The floating hood of a mower hangs on four upright pins. Each must let the hood rise 8 mm and then stop it. That makes 240,000 pins a year.

Measure from the underside of the hood's floor, downward. The floor is plastic, 3 mm thick, and has a square hole of 8.6 mm. An M6 × 10 pan-head screw comes from above, with a 12 mm head, and must be tightened without holding the pin. Below the floor, the pin slides in an acetal bush with a 12.2 mm bore, whose lower face lies 14.5 mm down and has a 13.2 mm chamfered mouth. Around and below that is a rubber tube of 22.4 mm bore, free to 48 mm down. The lid on which the tube stands has a 6 mm hole under the pin, open from below.

When someone carries the mower by its tail, one pin may take 190 N along its axis. Knocks add 40 N sideways. Rain and fertiliser reach the pin.

Headed wire suits this shape: a round shank with a head below and a square neck on top. At 240,000 a year, heading wastes far less steel than turning from 16 mm bar. Stainless 304 resists rain and fertiliser; the pin is drilled, tapped, grooved and passivated afterwards.

The shank is 12 mm, which leaves 0.2 mm in the bush. It is 22.5 mm long: 14.5 mm to the bush's lower face and 8 mm of lift. The head, 16 mm across and 3 mm high, then meets the bush on a ring of 64 mm², where 190 N press with 3 MPa. Acetal carries that.

The neck is 8.4 mm square and 3 mm high, as thick as the hood's floor. It keeps the pin from turning, and the screw tightens against steel, so the plastic cannot creep and loosen it. The M6 thread is 12 mm deep for the 10 mm screw.

Until the screw bites, a plain pin has nothing to hold it up. It is 28.5 mm long over all, and the tube is free for 33.5 mm below the bush, so it would drop out of the bush and the screw could not reach it. A groove right under the neck, 9 mm across and 0.9 mm high, therefore takes a flat EPDM ring, 14 mm across and 0.8 mm thick, with a 9 mm hole. The ring is wider than the bush's bore, and has room because the bush ends 1 mm below the hood's floor. It is stretched over the neck once the pin is up through the bush, before the tube is set on the lid. The pin then hangs only 0.2 mm low, which leaves 2.8 mm of its neck in the floor, and nobody has to hold it. Its neck is turned to suit the square hole before the hood is lowered. The groove leaves 1.5 mm of steel round the M6 thread, or 35 mm², where 190 N pull with 5 MPa.

CAD program (CadQuery, mm):

```python
"""Lift pin. Its square neck passes the hood's floor, so that the screw tightens on steel. Its head ends the lift.
z runs upward from the head's upper face; the underside of the hood's floor is at z = 22.5."""

import cadquery as cq

LIFT = 8
WALL = 3
SIDES = (-1, 1)
POST_SEATS = [(x, s * y, 235) for x, y in ((-313, 157), (104, 176)) for s in SIDES]  # under the four screw heads, on the mower, with z from the ground
RUBBER_NECK = (16, 12)
PIN_D, PIN_HEAD, PIN_SQUARE, POST_THREAD, BUSH_FLANGE = 12, (16, 3), 8.4, 6, (21, 2.5)
RING_GROOVE = (9, 0.9)  # under the neck; a flat rubber ring in it hangs the pin on the bush until the screw bites

POST_TOP = POST_SEATS[0][2] - WALL
NECK_Z = POST_TOP - RUBBER_NECK[1]
PIN_L = POST_TOP - (NECK_Z - BUSH_FLANGE[1] - LIFT)
PIN_END = PIN_L + WALL

across_head, high = PIN_HEAD
across_groove, wide = RING_GROOVE
profile = [
    (0, -high),
    (across_head / 2, -high),
    (across_head / 2, 0),
    (PIN_D / 2, 0),
    (PIN_D / 2, PIN_L - wide),
    (across_groove / 2, PIN_L - wide),
    (across_groove / 2, PIN_L),
    (0, PIN_L),
]
neck = cq.Workplane("XY", origin=(0, 0, PIN_L)).rect(PIN_SQUARE, PIN_SQUARE).extrude(WALL)
end = cq.Workplane("XY", origin=(0, 0, PIN_END))

lift_pin = (
    cq.Workplane("XZ")
    .polyline(profile)
    .close()
    .revolve(360, (0, 0, 0), (0, 1, 0))
    .union(neck)
    .cut(end.circle(POST_THREAD / 2).extrude(-12))
    .cut(end.circle(5 / 2).extrude(-15))
)

result = lift_pin
```
